One finger frees our locked clamp through this small lever. It sits inside the operating lever, a channel 5.6 mm wide inside, on a 3.85 mm pin. Positions are (x, z) in mm from that pin; x runs rearwards, z up.

- Locked, a steel link presses down on it with 150 N at (-7.5, 3.9). At rest its front end must stand on the rounded inside corners of the channel's floor, about 4.8 below the pin and 19 ahead. They have a radius of 2; the flat of the floor lies 5.9 below the pin.
- Pressing its rear end down turns it by up to 5.8 degrees. This must lift the link, whose contact moves forward to 18 from the pin.
- The rear end follows the channel's upper edge, which passes about (32, -6), (57, -14) and (72, -23). A soft grip will cover it from x = 31.
- The finger presses about 85 behind the pin, with 60 N at most.

20,000 a year, used in damp shops.

All the work is in one plane, so a flat blank is enough: 5 mm S355, blanked, drilled, tumbled and plated. In the 5.6 mm channel it has 0.3 mm a side.

**Nose.** It reaches 19.5 mm ahead of the pin and rests with its lower edges on the floor's rounded corners, so the locked link stands on solid steel. Its top is a gentle crown. The link starts close to the pin, where the finger has the most leverage. The crown slopes 14 degrees there and the link pushes square to it, so the push passes 6.3 mm from the pin: 150 N x 6.3 / 85 = 11 N before friction. It then rolls outwards, where the nose lifts further for the same turn.

**Tail.** It curves down along the channel's edge to 95.5 mm behind the pin, so the finger's 85 mm falls well on it.

**Pivot.** The hole is 4 mm. The weakest section lies behind it, about 6.8 mm high at x = 31, where 60 N x 54 mm gives about 85 MPa.

CAD program (OpenSCAD, mm):

```openscad
// Release lever.

$fn = 96;

SMALL_HOLE_D = 4;
LINK_T = 5;  // the release lever's too
RELEASE_NOSE = [[-19.5, -4.8, 1.5], [-19.5, 0, 1.5], [-13.3, 2.4, 50], [-5, 4.5, 4], [-0.5, 5, 4], [4, 4.2, 2]];
RELEASE_OUTLINE = concat(RELEASE_NOSE, [
    [16.5, 6.6, 4], [31, 0, 20], [50, -3, 30], [66, -7.5, 30], [95.5, -19.5, 2.5], [95.5, -25.5, 2.5],
    [85, -23, 10], [68, -15, 30], [50, -10.4, 60], [31, -6.7, 30], [3, -4.5, 20]
]);
ARC_STEPS = 24;  // segments per rounded corner

function xy(corner) = [corner[0], corner[1]];
function normalized(v) = v / norm(v);

// The closed outline through the corners, each rounded by its radius.
module outline(corners) {
    n = len(corners);
    polygon([
        for (k = [0 : n - 1])
            let (
                at = xy(corners[k]),
                radius = corners[k][2],
                back = normalized(xy(corners[(k + n - 1) % n]) - at),
                on = normalized(xy(corners[(k + 1) % n]) - at),
                angle = acos(back * on),
                reach = radius / tan(angle / 2),
                centre = at + normalized(back + on) * radius / sin(angle / 2),
                spoke = at + back * reach - centre,
                start = atan2(spoke[1], spoke[0]),
                sweep = sign(cross(on, back)) * (180 - angle)
            )
            for (i = [0 : ARC_STEPS])
                let (a = start + sweep * i / ARC_STEPS)
                centre + radius * [cos(a), sin(a)]
    ]);
}

module release() {
    rotate([90, 0, 0])
        linear_extrude(height = LINK_T, center = true)
            difference() {
                outline(RELEASE_OUTLINE);
                circle(d = SMALL_HOLE_D);
            }
}

release();
```
